- Four of these carry the sensor plate of a quadcopter below its frame; 800 a year.
- Datum: underside of the frame's lower plate. An M4 screw comes down through the frame and reaches 12 mm below it.
- The sensor plate's upper face lies 66.6 mm below the datum. An M4 screw comes up through it and reaches 7.4 mm above that face.
- A plastic hull floor, 1.6 mm thick, lies directly on the sensor plate, with a 7.9 mm hole at each post. It must not be squeezed between post and plate.
- Load: 6 kg of sensor at 2 g in a hard landing, shared by four, is a pull of 29 N each.
- Outdoors, inside the hull.

The sensor has to hang on metal alone, although a plastic floor lies in the way. The post therefore ends in a spigot, 7.5 mm across and 1.8 mm long, that passes the floor's hole and meets the sensor plate. The shoulder above it stands 0.2 mm clear of the floor. A spigot only as long as the floor is thick leaves no gap: a floor moulded 0.1 mm too thick is then squeezed, and keeps the spigot off the sensor plate.

A pull of 29 N is small, so the screws set the size. I use drawn 6061-T6 bar of 9.52 mm as it comes. It leaves 2.76 mm of wall round an M4 thread, and 1.75 mm at the spigot.

The bar is faced to 66.6 mm overall, turned down at one end and tapped at both. Each thread is 14 mm deep in a 17 mm hole, which takes the upper screw's 12 mm with 2 mm to spare. The outside stays as drawn, without a coating.

CAD program (build123d, mm):

```python
"""Payload post. Its spigot passes the hull's floor, so that the payload is screwed to metal alone.

z runs up from the upper face of the hull's floor; the brief's datum, the underside of the frame's lower plate, is at z = 65.
"""

import math
from build123d import *

M4_DRILL = 3.3
CUT = Mode.SUBTRACT
POST, POST_BAR, POST_SPIGOT, POST_TAPPED, POST_DRILLED = 65, 9.52, 7.5, 14, 17  # 3/8 inch bar
HULL_WALL = 1.6
FLOOR_GAP = 0.2  # keeps the shoulder off a floor moulded too thick


def outline(points, plane=Plane.XY):
    """A polygon; a third number rounds that corner."""
    with BuildSketch(mode=Mode.PRIVATE) as sketch:
        area = sum(a[0] * b[1] - a[1] * b[0] for a, b in zip(points, [*points[1:], points[0]]))
        Polygon(*[p[:2] for p in (points if area > 0 else points[::-1])], align=None)
        for p in points:
            if len(p) > 2 and p[2]:
                fillet(sketch.vertices().sort_by_distance((p[0], p[1], 0))[0], p[2])
    return plane * sketch.sketch_local


def rounds(centres, d, start, end, mode=Mode.ADD, plane=Plane.XY, taper=0):
    """Bosses, or with CUT holes; taper narrows them toward the end."""
    with BuildSketch(plane.offset(start), mode=Mode.PRIVATE) as sketch:
        with Locations(*centres):
            Circle(d / 2)
    extrude(sketch.sketch, abs(end - start), dir=plane.z_dir * math.copysign(1, end - start), taper=taper, mode=mode)


def turned(profile, mode=Mode.ADD, plane=Plane.XY):
    """A profile of (radius, height) revolved about the plane's normal."""
    revolve(outline(profile, Plane(plane.origin, plane.x_dir, -plane.y_dir)), Axis(plane.origin, plane.z_dir), mode=mode)


O = [(0, 0)]


def solid_of(profile):
    """An outer profile, closed along the axis."""
    return [(0, profile[0][1]), *profile, (0, profile[-1][1])]


POST_FOOT = [(POST_SPIGOT / 2 - 0.3, -HULL_WALL), (POST_SPIGOT / 2, 0.3 - HULL_WALL), (POST_SPIGOT / 2, FLOOR_GAP), (POST_BAR / 2, FLOOR_GAP)]

with BuildPart() as post:
    turned(solid_of([*POST_FOOT, (POST_BAR / 2, POST)]))
    for end, inward in ((-HULL_WALL, 1), (POST, -1)):
        rounds(O, 4, end, end + inward * POST_TAPPED, CUT)
        rounds(O, M4_DRILL, end, end + inward * POST_DRILLED, CUT)

result = post.part
```
